We need 80,000 small pins a year, forty for each cycloidal robot reducer. They act as the teeth of its fixed ring.

Each pin lies loose in an open groove of 2 mm radius in an iron housing, between two bearing-side faces 32 mm apart. Two hardened discs press on it. They cover 4.1 to 15.1 mm on either side of its middle, and their rims have 0.3 mm chamfers. Each disc pushes with up to about 1.2 kN while it rolls and slides past, in grease.

The pins are pushed in endways when the discs are already in place. The play between disc and pin must come out at 0.002 mm a flank, although grooves and discs vary by more than that from unit to unit.

Line contact under 1.2 kN with some sliding calls for a hard, smooth surface, so the pin is 100Cr6, hardened through and ground centreless to Ø4. At 80,000 a year the blanks are cut and their ends tapered on a header, with no turning.

The length is 31.6, which leaves 0.4 of end play in the 32 mm space. Each end tapers over 0.8 mm to Ø3.4, so that the pin finds its way between groove and disc. The taper starts 15.0 from the middle. The disc's full rim ends at 14.8, so nearly all the contact stays on the cylinder even when the pin has drifted to one end.

Grinding alone can't make up for the spread in grooves and discs. The pins are sorted into grades 0.001 apart, and each unit gets the grade that its gauged parts ask for.

CAD program (OpenSCAD, mm):

```openscad
// Ring pin.

$fn = 96;

PIN_D = 4;
PIN_L = 31.6;
PIN_EDGE = 0.3;
PIN_LEAD = 0.8;

r = PIN_D / 2;
end = PIN_L / 2;

module pin() {
    rotate_extrude()
        polygon([
            [0, -end],
            [r - PIN_EDGE, -end],
            [r, PIN_LEAD - end],
            [r, end - PIN_LEAD],
            [r - PIN_EDGE, end],
            [0, end]
        ]);
}

pin();
```
